A small servo, built 50,000 times a year, needs its underside closed below a circuit board, in damp air up to 50 °C. Measured from the middle of the underside, the case above ends at z = 3.6 with a 20 × 40 mm rim and 1 mm walls; its board ledges reach down to z = 2.8 and span 17.6 mm across, and the board, 17 mm wide, has its lower face at z = 2 with a 14 × 14 × 1.5 mm foam pad to be squeezed beneath it. Four 2 mm screws on 15.6 × 35.6 mm clamp the stack, their 3 mm heads (0.8 mm high) bearing at z = 1.4 and staying above the underside, and at one end the rim closes a cable grommet's notch, whose inner flange is 7.4 mm wide.

The cover has to clamp, locate and leave room for the board within 3.6 mm, so I make it a shallow tray, injection moulded in PBT-GF30.

The floor is 1 mm thick. That leaves 1 mm under the board and squeezes the 1.5 mm foam by a third, which presses the board up on its ledges. The outside is 0.1 mm smaller than the case all round, so a small mismatch does not stand proud.

The corners are cut back 1.4 mm for the screw heads, which then end 0.6 mm above the underside. Bosses inside the tray leave 2.2 mm of plastic under each head.

Sideways, the tray fits over the ledges with 0.1 mm a side. Lengthways, four lugs rise 0.8 mm into the case, 0.08 mm from its end walls. At the cable end they stand 7.8 mm apart and clear the grommet's flange.

The part in CadQuery (millimetres):

```python
"""Bottom cover."""

import cadquery as cq

CASE_W = 20
CASE_L = 40
CORNER_R = 1.3
LOWER_SEAM = 3.6
SEAM_BEVEL = 0.12
WALL = 1
DRAFT = 0.6
INSIDE_R = 0.5
FLOOR_R = 0.25
FIT, LEAD_IN = 0.05, 0.3  # least gap, entry chamfers
SCREW_PITCH = (15.6, 35.6)
SCREW_HOLE_D = 2.2
LIP_T = 0.9
COVER_INSET, COVER_DRAFT, COVER_EDGE_R = 0.1, 2, 1.1
RELIEF, RELIEF_H, RELIEF_R, RELIEF_DRAFT = 4.1, 1.4, 1.9, 20
COVER_BOSS_R, TRAY_LEAD_IN, LUG_X, LUG_W, LUG_H = 3, 0.2, 4.6, 1.4, 0.8


def level(z):
    return cq.Workplane("XY", origin=(0, 0, z))


def room(inset, post_r, mouth, depth):
    """The drafted inside of a case part, round its four screw posts, from the height of its mouth up (or down, if depth is negative)."""
    width, length = CASE_W - 2 * inset, CASE_L - 2 * inset
    outline = (
        cq.Sketch()
        .rect(width, length)
        .rarray(SCREW_PITCH[0] + 2 * post_r, SCREW_PITCH[1] + 2 * post_r, 2, 2)
        .rect(4 * post_r, 4 * post_r, mode="s")
        .reset()
        .vertices("not (>X or <X or >Y or <Y)")
        .fillet(post_r)
        .reset()
        .vertices(">X or <X or >Y or <Y")
        .fillet(INSIDE_R)
        .reset()
    )
    inside = level(mouth).placeSketch(outline).extrude(depth, taper=DRAFT)
    return inside.faces(">Z" if depth > 0 else "<Z").edges().fillet(FLOOR_R)


width, length = CASE_W - 2 * COVER_INSET, CASE_L - 2 * COVER_INSET
cover = (
    level(LOWER_SEAM)
    .placeSketch(cq.Sketch().rect(width, length).vertices().fillet(CORNER_R).reset())
    .extrude(-LOWER_SEAM, taper=COVER_DRAFT)
    .faces("<Z")
    .edges()
    .fillet(COVER_EDGE_R)
    .faces(">Z")
    .edges()
    .chamfer(SEAM_BEVEL)
)

# Corners relieved for the screw heads
reliefs = (
    cq.Sketch()
    .rarray(CASE_W, CASE_L, 2, 2)
    .rect(2 * RELIEF, 2 * RELIEF)
    .reset()
    .vertices()
    .fillet(RELIEF_R)
    .reset()
)
cover = cover.cut(level(RELIEF_H).placeSketch(reliefs).extrude(-RELIEF_H, taper=-RELIEF_DRAFT))
cover = cover.cut(level(0).rarray(*SCREW_PITCH, 2, 2).circle(SCREW_HOLE_D / 2).extrude(LOWER_SEAM))

# Tray with a lead-in for the board, and lugs that locate it in the middle case
cover = cover.cut(room(COVER_INSET + WALL, COVER_BOSS_R, LOWER_SEAM, WALL - LOWER_SEAM))
rim = cover.faces(">Z").val()
tray_mouth = max(rim.innerWires(), key=lambda w: w.Length())
cover = cover.newObject(tray_mouth.Edges()).chamfer(TRAY_LEAD_IN)
lugs = (
    level(WALL)
    .rarray(2 * LUG_X, CASE_L - 2 * (WALL + FIT) - LIP_T, 2, 2)
    .rect(LUG_W, LIP_T)
    .extrude(LOWER_SEAM + LUG_H - WALL, taper=DRAFT)
)
cover = cover.union(lugs).faces(">Z").edges(">Y or <Y").chamfer(LEAD_IN)

result = cover
```
